Design the upper half of a flooded gear housing. It meets the lower half in the plane of a 6 mm drive shaft.

Datum: shaft axis x = 0, z = 0; y runs along the shaft from the housing's inner end.
- On the shaft: turbine, 78 mm across, y 2.3 to 15; drive gear, 76.6 mm, y 22.4 to 28.4, with a 20 mm hub to y 31. A bearing's inner ring, 10 mm across, turns at y 2.3.
- At x 44.2: a fixed pin, 5 × 32 mm from y 0, which both halves hold. It carries a 73 mm gear, y 15.7 to 21.7, and a 15.8 mm pinion to y 29.8. The pin is pushed with up to 60 N.
- Frame walls: y −0.7 and 32.7, and x −57.7 behind the rear screw.
- 4.2 mm screws at (76, 6) and (−51, 16).

The shaft runs in the frame's bearings, and the screws go on through the lower half into the frame. So the halves set the gears' centres. Pool water, grit outside. 60,000 a year.

The cover follows the wheels instead of boxing them in: a wide hump over turbine and drive gear, and a narrower one over the gear on the pin. Walls are 2 mm, and the wheels have 2.5 to 3 mm of room at their tips.

I mould it in ASA. Everything widens toward the shaft plane, so the half lifts straight off its core, which also makes the half bores.

The pin lies in a 5 mm half bore in both end walls. Even if one wall takes all 60 N, that is 60 / (2 × 5) = 6 MPa. The shaft passes through an 11 mm opening, which clears the bearing's 10 mm inner ring. At the other end a 22 mm opening clears the gear's hub.

Two ears, 2.5 mm thick, take the screws. Their holes are 4.4 mm, only 0.2 over the screw, because these screws line up the two halves and with them the gear centres.

A 4 mm vent through the wide hump's crown, at x 0, y 9, lets the half fill with water. Without it the highest way out for air is the 22 mm opening, whose top is 11 mm above the shaft's axis, so about 45 cm³ of air stays under the humps and lifts the cleaner with 0.4 N. The core makes the vent too. Grit can fall through it, so it lies over the turbine and not over a gear's teeth. About 1 cm³ of air still stays under the narrower hump, whose crown is 5 mm above the valley between the two. That lifts with only 0.01 N.

The model, in FreeCAD:

```python
"""Upper housing. Its inner end, the brief's y = 0, lies at y = 44 here."""

import math
import FreeCAD as App
import Part
from FreeCAD import Vector

WALL = 2.5
DRAFT = 0.75
CLEAR_D = 4.6
INNER_RING_D = 10
MODULE = 1
PINION_TEETH = 17
GEAR_TEETH = 71
GEAR_X = MODULE * (PINION_TEETH + GEAR_TEETH) / 2 + 0.2  # opened for the scatter of frame and housing
DRIVE_GEAR_Y = 66.4
PIN_D = 5
DOG_D = 20
HOUSING_Y0, HOUSING_Y1, HOUSING_WALL = 44, 76, 2
HOUSING_STEP_Y = 67
HUMPS = [(0, 44, HOUSING_Y0, HOUSING_STEP_Y), (0, 43, HOUSING_Y0, HOUSING_Y1), (GEAR_X, 13, HOUSING_Y0, HOUSING_Y1), (GEAR_X, 41, 56, 69.4)]  # x, radius, from y, to y
HOUSING_SCREWS = [(76, 50), (-51, 60)]
VENT_D, VENT_Y = 4, 53  # over the turbine, clear of the gears


def slope(length, angle=DRAFT):
    return length * math.tan(math.radians(angle))


def housing_body(wall=0.0):
    """The half of the turbine housing above the shaft, or the room inside it."""
    humps = []
    for x, radius, y0, y1 in HUMPS:
        hump = Part.makeCylinder(radius - wall, y1 - y0, Vector(x, y0, 0), Vector(0, 1, 0))
        inset = wall + slope(50, 0.6)
        profile = Part.makePolygon([
            Vector(x - 60, y0 + wall, 0),
            Vector(x - 60, y1 - wall, 0),
            Vector(x - 60, y1 - inset, 50),
            Vector(x - 60, y0 + inset, 50),
            Vector(x - 60, y0 + wall, 0),
        ])
        humps.append(hump.common(Part.Face(profile).extrude(Vector(120, 0, 0))))
    return humps[0].multiFuse(humps[1:]).removeSplitter()


def housing_journals():
    """Half bores for the shaft, the drive gear's hub and the gear pin."""
    bores = ((0, INNER_RING_D + 1, HOUSING_Y0 - 1), (0, DOG_D + 2, DRIVE_GEAR_Y), (GEAR_X, PIN_D, HOUSING_Y0 - 1))
    return [Part.makeCylinder(d / 2, HOUSING_Y1 + 1 - y, Vector(x, y, 0), Vector(0, 1, 0)) for x, d, y in bores]


(front_x, front_y), (rear_x, rear_y) = HOUSING_SCREWS

# screw ears, their free upright edges rounded
front = Part.makeBox(12, 12.5, WALL, Vector(front_x - 6, front_y - 5.5, 0))
front = front.makeFillet(4, [e for e in front.Edges
                             if abs(e.CenterOfMass.z - WALL / 2) < 1e-4
                             and abs(e.CenterOfMass.y - (front_y - 5.5)) < 1e-4])
rear = Part.makeBox(13.5, 14, WALL, Vector(rear_x - 5.5, rear_y - 7, 0))
rear = rear.makeFillet(4, [e for e in rear.Edges
                           if abs(e.CenterOfMass.z - WALL / 2) < 1e-4
                           and abs(e.CenterOfMass.x - (rear_x - 5.5)) < 1e-4])

half = housing_body().multiFuse([front, rear]).removeSplitter()
half = half.cut(housing_body(HOUSING_WALL))
for journal in housing_journals():
    half = half.cut(journal)
for x, y in HOUSING_SCREWS:
    half = half.cut(Part.makeCylinder(CLEAR_D / 2 - 0.1, WALL, Vector(x, y, 0)))  # close holes: they set the gears' centres
crown = HUMPS[0][1]
vent_length = HOUSING_WALL + 2
vent = Part.makeCone(VENT_D / 2, VENT_D / 2 - slope(vent_length), vent_length, Vector(0, VENT_Y, crown - HOUSING_WALL - 1))
half = half.cut(vent)  # lets the air out as the housing floods

result = half.removeSplitter()
Part.show(result)
```
